Design the housing for a ducted stern thruster on an underwater vehicle. Distances run from its open end, along the shaft.

- Stator: 80 mm diameter, bonded in, core from 31 to 81 mm, windings 75 mm across and 5 mm longer at each end. The air gap to the rotor is 0.6 mm.
- Ball bearing: 32 mm outside, from 87 to 96 mm.
- Lip seal: 28 by 7 mm, starting at 97.5 mm, changed from the propeller side. The shaft is 15 mm.
- Propeller hub: 56 mm diameter, from 107.5 mm.
- End cap: it holds the shaft's other bearing. Its spigot is 81.16 mm up to 10.8 mm deep, then 79.96 mm, with an O-ring at 15 to 17.65 mm.
- At 7 mm, three M6 strut studs at 90, 210 and 330 degrees and two countersunk M3 screws at 120 and 300 degrees enter the cap. The struts end 45 mm from the axis.

Thrust is 150 N and peak torque 3.85 N m. The inside is oil, 0.3 bar above the sea. Ten a year.

With oil inside at nearly sea pressure, the wall needs stiffness for the motor rather than strength against depth. I turn it from 6061-T6 bar, which also carries the motor's heat into the water. Stator and bearing seats are bored in one chucking. The shaft's other bearing sits in the cap, whose spigot has 0.08 mm of play in the stator bore, so the rotor runs central to about 0.05 mm. The 0.6 mm air gap allows that.

The outside is 90 mm to meet the struts, which leaves 5 mm of wall round the 80.04 mm stator bore. A shoulder at 81 mm stops the stator.

The first 11 mm are opened to 81.24 mm, followed by a 2 mm taper. The cap's O-ring passes the screw holes there untouched, and is squeezed only beyond them.

A 1.5 mm web separates bearing and seal. The seal presses in from the nose against it, so changing it doesn't disturb the bearing. From 88 mm the outside tapers to 56 mm, the hub's size. This keeps the nose short, but at 44 degrees to the shaft it is too steep for the water to follow, so the blade roots run in eddies and lose some thrust.

The part in FreeCAD (millimetres):

```python
"""Stern pod."""

import math
import FreeCAD as App
import Part
from FreeCAD import Vector

CLEAR = {2: 2.4, 3: 3.4, 4: 4.5, 5: 5.5, 6: 6.6, 8: 9, 12: 13}  # ISO 273 medium, but fine for M12
SINK = 2.24  # ISO 10642 head over thread diameter
BOND = 0.02  # play of a seat that retaining compound fills


def sin(angle):
    return math.sin(math.radians(angle))


def cos(angle):
    return math.cos(math.radians(angle))


def radial(r, z, angles):
    return [(Vector(r * cos(a), r * sin(a), z), Vector(-cos(a), -sin(a), 0)) for a in angles]


def drill(body, spots, d, depth, sink=0):
    """Cuts holes into the part that is being built. spots: each mouth and the way in."""
    for at, along in spots:
        body = body.cut(Part.makeCylinder(d / 2, depth, at, along))
        if sink:
            body = body.cut(Part.makeCone(sink / 2, 0, sink / 2, at, along))
    return body


def turned(profile):
    """A body of revolution through (radius, z)."""
    points = [Vector(x, 0, z) for x, z in profile]
    face = Part.Face(Part.makePolygon(points + points[:1]))
    return face.revolve(Vector(0, 0, 0), Vector(0, 0, 1), 360)


WINDING = 5
SEAL_W = 7
STRUT_ANGLES = (90, 210, 330)
SEAL_WEB = 1.5  # the seal goes in from the nose against this web, and is changed with only the propeller and its drive pin off
POD_RELIEF, POD_LEAD_IN, POD_SCREW_ANGLES = 0.6, 2, (120, 300)  # the O-ring passes the screw holes untouched

pod_d = 90
stator_d = 80
stack = 50
bearing = (32, 9)  # outside, width
seal_d = 28
spigot = 22
screw = 6
hub_d = 56

stack_z = spigot + 4 + WINDING
bearing_z = stack_z + stack + WINDING + 1
seal_z = bearing_z + bearing[1] + SEAL_WEB
nose_z = seal_z + SEAL_W + 1
screw_z = screw + 1
relief_z = screw_z + CLEAR[screw] / 2 + 0.75

r, bore, shoulder, housing = pod_d / 2, stator_d / 2 + 0.02, stack_z + stack, (bearing[0] + BOND) / 2
seal, web, relief = seal_d / 2, seal_z - SEAL_WEB, bore + POD_RELIEF
pod_profile = [
    (relief + 0.5, 0), (r - 0.5, 0), (r, 0.5), (r, bearing_z + 1), (hub_d / 2, nose_z),
    (seal + 0.4, nose_z), (seal, nose_z - 1), (seal, seal_z),
    (seal - 1.5, seal_z), (seal - 1.5, web), (housing, web),
    (housing, bearing_z + 0.5), (housing + 0.5, bearing_z), (bore - 2, bearing_z),
    (bore - 2, shoulder), (bore, shoulder), (bore, relief_z + POD_LEAD_IN), (relief, relief_z), (relief, 1),
]

wall = (pod_d - stator_d) / 2 + 1

part = turned(pod_profile)
part = drill(part, radial(r, screw_z, STRUT_ANGLES), CLEAR[screw], wall)
part = drill(part, radial(r, screw_z, POD_SCREW_ANGLES), CLEAR[3], wall, sink=3 * SINK)

result = part
Part.show(result)
```
